Design the shaft of a belt-drive servo motor: 3,000 rpm, 30 N m peak either way. Stations run rearward from the motor's mounting face.

- Pulley: bore 24, hub from −48 to −13.5, key 8 × 7 × 25, held by an M8 end screw. The belt pulls 1,000 N at −38.5.
- Lip seal for a 30 mm shaft: 0.3 to 7.3.
- Front bearing: bore 30, 12 to 31.
- Rotor cores: bore 35, 39 to 125, shrunk on, key 8 × 7 × 70.
- Brake hub: bore 25, 126 to 148, key 8 × 7 × 20.
- Rear bearing: bore 20, 151.5 to 163.5.
- Resolver rotor: bore 17, to 177, with a 4 mm nib in line with the keys.
- Tab washer and M15 × 1 lock nut: to 183.

The bearings are pressed on. Yearly quantity: 1,500.

Everything has to slide on from one end or the other, so the diameters rise from both ends to a 39 mm collar between front bearing and cores. The collar locates both.

Belt pull acts 60 mm ahead of the front bearing's middle. The 60 N m moment gives 23 MPa in the 30 mm section, well within 42CrMo4. The steel also hardens for the seal's land.

That land is 29.90 ± 0.02 mm across. The seal needs a shaft to h11, at least 29.87 mm, so a land of 29.8 mm would be 0.07 mm too small. The bearing's bore is at least 29.99 mm, so it still passes over the land without touching. A 20° cone from 27.3 mm leads the seal's lip on.

The shaft is turned, its keyways milled and its seats ground between centres so that they run true to each other. For those centres the rear end has a 60° centre hole, 3.15 mm opening to 6.7 mm, and the M8 hole a 60° countersink 11 mm across; plain ends would give the grinder nothing to hold the shaft by on its axis. The core seat is 0.035 mm oversize for the shrink fit. All three keyways and the nib's slot lie in one line. The pulley end is 34 mm long, 0.5 mm shorter than the hub, so the end screw clamps the pulley and not the shaft.

The model, in CadQuery:

```python
"""Shaft."""

import math
import cadquery as cq

LEAD = 0.5  # lead-in chamfer
SEAL_CONE = 20  # degrees; lead-in of the seal's land
WAVE_Z = 9.2
WAVE_HIGH = 2.8
FRONT_BEARING = (30, 44.5, 72, 19)  # 6306: bore, inner ring, outside, width
FRONT_BEARING_Z = WAVE_Z + WAVE_HIGH
STACK_Z = 42
SHEET, SHEETS = 0.5, 160  # thickness and number of the stator's sheets; the stations along the rotor follow from them
STACK = SHEET * SHEETS
END_PLATE_T = 4
REAR_Z = STACK_Z + STACK + END_PLATE_T
REAR_BEARING = (20, 27, 42, 12)  # 6004
REAR_SEAT = 25.5
REAR_BEARING_Z = REAR_Z + REAR_SEAT
CORE_BORE = 35
END_RING_T = 3
CORE_Z, CORE_L = STACK_Z - END_RING_T, STACK + 2 * END_RING_T
SHRINK = 0.035
PULLEY_Z = -53
PULLEY_L = 39.5
KEY_W = 8
KEY_H = 7
KEY_SHAFT = 4
PULLEY_KEY_L, CORE_KEY_L, BRAKE_KEY_L = 25, 70, 20
END_D, END_L = 24, 34
SHOULDER_Z = PULLEY_Z + PULLEY_L
SHAFT_Z = SHOULDER_Z - END_L
END_TAP, END_TAP_DEPTH = 8, 22
CENTRE_D, CENTRE_DEPTH = 3.15, 5.9  # centre hole in the rear end
END_MOUTH, CENTRE_MOUTH, CENTRE_CONE = 11, 6.7, 60  # countersinks of both holes, in which the shaft turns for grinding
COLLAR_D, HUB_BORE, RESOLVER_BORE, NUT_THREAD = 39, 25, 17, 15
LAND_D, LAND_NOSE_D, LAND_Z = 29.9, 27.3, 10.5  # the seal's land, within 0.02 either way, to the h11 of DIN 3760; the bearing passes over it without touching
COLLAR_Z = FRONT_BEARING_Z + FRONT_BEARING[3]
HUB_Z = CORE_Z + CORE_L + 1
RESOLVER_Z = REAR_BEARING_Z + REAR_BEARING[3]
THREAD_Z, TAIL_Z, RELIEF_D, RELIEF_W = 175, 183.5, 13.4, 2
K5, K6, P6, SLIP = 0.005, 0.01, 0.03, 0.02  # bearing seats, pulley seat, brake hub's seat, and what slides on
PULLEY_KEY_Z, CORE_KEY_Z, BRAKE_KEY_Z = SHAFT_Z + END_L / 2, STACK_Z + STACK / 2, HUB_Z + 11.5
TAB_W, TAB_FLOOR, TAB_FROM = 4, 6, 172  # keyway for the resolver's nib and the washer's tab

SEAL_SLOPE = math.tan(math.radians(SEAL_CONE))


def steps(rows, first):
    """The outline of a shaft from (diameter, end station) rows, with a lead-in at every step; a row may add its lead-in's first diameter and length."""
    points, start = [], first
    for k, (d, end, *cone) in enumerate(rows):
        r, before, after = d / 2, rows[k - 1][0] if k else 0, rows[k + 1][0] if k + 1 < len(rows) else 0
        nose, length = cone or (d - 2 * LEAD, LEAD)
        points += [(nose / 2, start), (r, start + length)] if before < d else [(r, start)]
        points += [(r, end - LEAD), (r - LEAD, end)] if after < d else [(r, end)]
        start = end
    return list(dict.fromkeys(points))


SHAFT_STEPS = [(END_D + K6, SHOULDER_Z), (LAND_D, LAND_Z, LAND_NOSE_D, (LAND_D - LAND_NOSE_D) / 2 / SEAL_SLOPE), (FRONT_BEARING[0] + K5, COLLAR_Z, LAND_D, 2 * LEAD),
               (COLLAR_D, CORE_Z), (CORE_BORE + SHRINK, HUB_Z), (HUB_BORE + P6, REAR_BEARING_Z), (REAR_BEARING[0] + K5, RESOLVER_Z - LEAD),
               (RESOLVER_BORE - SLIP, THREAD_Z), (RELIEF_D, THREAD_Z + RELIEF_W), (NUT_THREAD, TAIL_Z)]
KEYWAYS = {"pulley": (PULLEY_KEY_Z, PULLEY_KEY_L, END_D / 2 - KEY_SHAFT), "core": (CORE_KEY_Z, CORE_KEY_L, CORE_BORE / 2 - KEY_SHAFT),
           "brake": (BRAKE_KEY_Z, BRAKE_KEY_L, HUB_BORE / 2 - KEY_SHAFT)}  # middle, length, floor; in line with the resolver's nib


def key_plane(z, floor):
    return cq.Plane(origin=(0, floor, z), xDir=(0, 0, 1), normal=(0, 1, 0))


shaft = (
    cq.Workplane("XZ")
    .polyline([(0, SHAFT_Z), *steps(SHAFT_STEPS, SHAFT_Z), (0, TAIL_Z)])
    .close()
    .revolve(360, (0, 0, 0), (0, 1, 0))
    .faces("<Z").workplane()
    .cskHole(END_TAP, END_MOUTH, CENTRE_CONE, depth=END_TAP_DEPTH)
    .faces(">Z").workplane()
    .cskHole(CENTRE_D, CENTRE_MOUTH, CENTRE_CONE, depth=CENTRE_DEPTH)
)

for z, length, floor in KEYWAYS.values():
    shaft = shaft.cut(cq.Workplane(key_plane(z, floor)).slot2D(length, KEY_W).extrude(KEY_H))

shaft = shaft.cut(
    cq.Workplane(key_plane(TAIL_Z, TAB_FLOOR))
    .slot2D(2 * (TAIL_Z - TAB_FROM) + TAB_W, TAB_W)
    .extrude(KEY_SHAFT)
)

result = shaft
```
